- Last gear and output shaft of a servo; 12,000 a year. Datum: lower bearing's underside, z up, mm.
- Bearings: 4 × 9 × 2.5 from z 0, on a fixed post inside the gear; 6 × 10 × 2.5 from z 7.85, round the shaft.
- Drive: 10-tooth pinion, module 0.4, 20°, shift 0.65, 8.4 centres, teeth z 1.45–5.4. Ratio 3.2:1.
- On the pinion's axis a Ø11.53 wheel turns at z 5.4–7.25; the shaft must clear it.
- Case: Ø6.5 hole, top face z 10.85; gear room 13.4 wide.
- Arm: 25-tooth spline Ø5.9 to z 14.75, M3 screw.
- Stop track below: radius 5.1, 1.5 wide, 202° between end centres, floor z −2.65; stop at ±90°.
- Sensor: D-shaped plastic insert, 4.4 across, 1.6 high, from z 2.65.
- Stall: 1.47 N·m and 73.5 N sideways at z 12.75.

The spline stops 0.5 mm short of a wider bearing seat, and lug and socket end in solid metal, so no hob or cutter can run out. I therefore metal injection mould the blank in 16MnCr5. Sintering will not hold 0.02 mm of mesh play, so the 32 teeth are hobbed. After case hardening, both bearing seats are ground in one holding, the upper one between two run-out grooves.

The lower bearing presses into the 11.1 mm hub, which is smaller than the 11.22 mm tooth root, so the hob clears it. The tooth face is 3.6 mm.

Above it, a 4.9 mm waist lets the neighbouring wheel pass with 0.19 mm to spare. The waist is solid and carries the full 1.47 N·m at about 64 MPa shear. A 6.6 mm shoulder then supports the upper bearing.

The lug continues the hub's rim 2.45 mm down into the track. It spans 22° between its end centres, which leaves 90° of travel each way.

The model, in CadQuery:

```python
"""Output gear."""

import math
import cadquery as cq


class Gear:
    """Involute teeth, one of them on +X; the tips are turned down by topping x module."""

    def __init__(self, module, teeth, shift, topping=0, pressure_angle=20):
        self.module = module
        self.teeth = teeth
        self.shift = shift
        self.topping = topping
        self.pressure_angle = pressure_angle

    @property
    def pitch_d(self):
        return self.module * self.teeth

    @property
    def tip_d(self):
        return self.module * (self.teeth + 2 + 2 * self.shift - 2 * self.topping)

    @property
    def root_d(self):
        return self.module * (self.teeth - 2.5 + 2 * self.shift)


LEAD_IN = 0.3
OUTPUT_WHEEL = Gear(0.4, 32, -0.72)
OUTPUT_FACE = 3.6
SPLINE_TEETH, SPLINE_D, SPLINE_ROOT_D = 25, 5.9, 5.3  # standard 25-tooth, 6 mm servo spline
SPLINE_L, SPLINE_CHAMFER, SPLINE_LAND, SPLINE_FLANK = 4, 0.3, 0.1, 40
OUTPUT_L = 14.75
ARM_SCREW_D = 3
ARM_CORE_D = 2.5
ARM_SINK_D = 3.5
ARM_TAP_DEPTH, ARM_DRILL_DEPTH = 5.2, 6.2
HUB_D, HUB_H, SHOULDER_D, SHOULDER_T, SHOULDER_TOP = 11.1, 1.5, 6.6, 0.35, 7.75
WAIST_D = 4.9  # the neighbouring wheel runs in this waist, between the output wheel and the shoulder
GROOVE_W, RELIEF_D, NECK_D = 0.5, 5.6, 5.2  # run-outs of the grinding wheel
RING_RELIEF_D, RING_RELIEF_DEPTH, SEAT_MOUTH_D = 7.7, 0.15, 9.25
SOCKET_D, SOCKET_FLAT, INSERT_H = 4.4, 1.6, 1.6  # D-shaped socket for the drive insert; its flat, from the axis
STOP_LUG_BORE_D, STOP_LUG_H, STOP_LUG_ANGLE = 9.3, 2.45, 22  # a piece of the hub's rim runs on down into the stop track
UPPER_BEARING, LOWER_BEARING = (6, 10, 2.5), (4, 9, 2.5)  # MR106 and 618/4: bore, outside, width
BEARING_PRESS = 0.01
BEARING_SLIP = 0.005
TRACK_R = 5.1
TRACK_W = 1.5
SOCKET_Z = LOWER_BEARING[2] + RING_RELIEF_DEPTH  # above the output gear's hub face


def polar(radius, angle):
    return radius * math.cos(math.radians(angle)), radius * math.sin(math.radians(angle))


def turned(*corners):
    """A round piece, from the (diameter, z) corners of half its section."""
    return (
        cq.Workplane("XZ")
        .polyline([(d / 2, z) for d, z in corners])
        .close()
        .revolve(360, (0, 0, 0), (0, 1, 0))
    )


def stop_track(angle):
    """A curved slot about the output axis, its middle on +X."""
    inner, outer = TRACK_R - TRACK_W / 2, TRACK_R + TRACK_W / 2
    return (
        cq.Workplane("XY")
        .moveTo(*polar(inner, -angle / 2))
        .threePointArc((inner, 0), polar(inner, angle / 2))
        .tangentArcPoint(polar(outer, angle / 2), relative=False)
        .threePointArc((outer, 0), polar(outer, -angle / 2))
        .tangentArcPoint(polar(inner, -angle / 2), relative=False)
        .close()
    )


def d_shape(d, flat):
    """A circle with one flat, on +X."""
    half = math.sqrt((d / 2) ** 2 - flat ** 2)
    return (
        cq.Workplane("XY")
        .moveTo(flat, -half)
        .lineTo(flat, half)
        .threePointArc((-d / 2, 0), (flat, -half))
        .close()
    )


def tooth_gaps(gear, width):
    """All the gaps between a gear's teeth: two involute flanks and a round root each."""
    angle = math.radians(gear.pressure_angle)
    base, root, tip = gear.pitch_d / 2 * math.cos(angle), gear.root_d / 2, gear.tip_d / 2 + 0.02
    thickness = gear.module * (math.pi / 2 + 2 * gear.shift * math.tan(angle))

    def flank(radius, side):
        roll = math.acos(min(base / radius, 1))
        half_tooth = thickness / gear.pitch_d + math.tan(angle) - angle - math.tan(roll) + roll
        return polar(radius, side * math.degrees(math.pi / gear.teeth - half_tooth))

    foot = root + gear.module / 4
    start = max(foot, base)
    radii = [start + (tip - start) * (k / 5) ** 1.5 for k in range(6)]

    gap = cq.Workplane("XY").moveTo(*flank(foot, 1))
    if start > foot:
        gap = gap.lineTo(*flank(start, 1))
    gap = (
        gap.spline([flank(r, 1) for r in radii[1:]], includeCurrent=True)
        .lineTo(tip + gear.module, 0)
        .lineTo(*flank(tip, -1))
        .spline([flank(r, -1) for r in radii[-2::-1]], includeCurrent=True)
    )
    if start > foot:
        gap = gap.lineTo(*flank(foot, -1))
    outline = gap.threePointArc((root, 0), flank(foot, 1)).close().val()
    return (
        cq.Workplane("XY")
        .polarArray(0, 180 / gear.teeth, 360, gear.teeth)
        .eachpoint(lambda loc: outline.moved(loc), True)
        .extrude(width)
    )


def point_h(d, angle=140):
    """Height of a drill's point."""
    return d / 2 / math.tan(math.radians(angle / 2))


WHEEL_TOP, SPLINE_Z = HUB_H + OUTPUT_FACE, OUTPUT_L - SPLINE_L
JOURNAL_D, RECESS_D = UPPER_BEARING[0] - BEARING_SLIP, LOWER_BEARING[1] - BEARING_PRESS


def spline_grooves():
    depth = (SPLINE_D - SPLINE_ROOT_D) / 2 + 0.02
    mouth = SPLINE_LAND / 2 + depth * math.tan(math.radians(SPLINE_FLANK))
    outline = (
        cq.Workplane("XY")
        .polyline([(0, -SPLINE_LAND / 2), (depth, -mouth), (depth, mouth), (0, SPLINE_LAND / 2)])
        .close()
        .val()
    )
    return (
        cq.Workplane("XY")
        .polarArray(SPLINE_ROOT_D / 2, 0, 360, SPLINE_TEETH)
        .eachpoint(lambda loc: outline.moved(loc), True)
        .extrude(SPLINE_L)
    )


def stop_lug():
    """Its ends are rounded as those of its track."""
    return (
        cq.Workplane("XY")
        .circle(HUB_D / 2)
        .circle(STOP_LUG_BORE_D / 2)
        .extrude(-STOP_LUG_H)
        .intersect(stop_track(STOP_LUG_ANGLE).extrude(-STOP_LUG_H))
    )


recess_h, waist_top = LOWER_BEARING[2], SHOULDER_TOP - SHOULDER_T

# Hub, wheel, waist, shoulder, journal for the MR106 bearing between two grooves, and spline
gear = (
    turned((0, 0), (HUB_D, 0), (HUB_D, HUB_H), (OUTPUT_WHEEL.tip_d, HUB_H), (OUTPUT_WHEEL.tip_d, WHEEL_TOP),
           (WAIST_D, WHEEL_TOP), (WAIST_D, waist_top), (SHOULDER_D, waist_top), (SHOULDER_D, SHOULDER_TOP),
           (RELIEF_D, SHOULDER_TOP), (RELIEF_D, SHOULDER_TOP + GROOVE_W),
           (JOURNAL_D, SHOULDER_TOP + GROOVE_W), (JOURNAL_D, SPLINE_Z - GROOVE_W),
           (NECK_D, SPLINE_Z - GROOVE_W), (NECK_D, SPLINE_Z),
           (SPLINE_D, SPLINE_Z), (SPLINE_D, OUTPUT_L), (0, OUTPUT_L))
    .faces(">Z").edges().chamfer(SPLINE_CHAMFER)
    .union(stop_lug())
    .cut(tooth_gaps(OUTPUT_WHEEL, OUTPUT_FACE).translate((0, 0, HUB_H)))
    .cut(spline_grooves().translate((0, 0, SPLINE_Z)))
)

# Tapped hole for the arm's screw
drill_z = OUTPUT_L - ARM_DRILL_DEPTH
gear = (
    gear.faces(">Z").workplane()
    .cskHole(ARM_SCREW_D, ARM_SINK_D, 90, depth=ARM_TAP_DEPTH)
    .cut(turned((0, drill_z - point_h(ARM_CORE_D)), (ARM_CORE_D, drill_z), (ARM_CORE_D, OUTPUT_L), (0, OUTPUT_L)))
)

# Seat of the 618/4 bearing with its lead-in, relieved over its inner ring, and the socket for the drive insert
gear = (
    gear.cut(turned((0, 0), (SEAT_MOUTH_D, 0), (RECESS_D, LEAD_IN), (RECESS_D, recess_h),
                    (RING_RELIEF_D, recess_h), (RING_RELIEF_D, SOCKET_Z), (0, SOCKET_Z)))
    .cut(d_shape(SOCKET_D, SOCKET_FLAT).extrude(INSERT_H).translate((0, 0, SOCKET_Z)))
)

result = gear
```
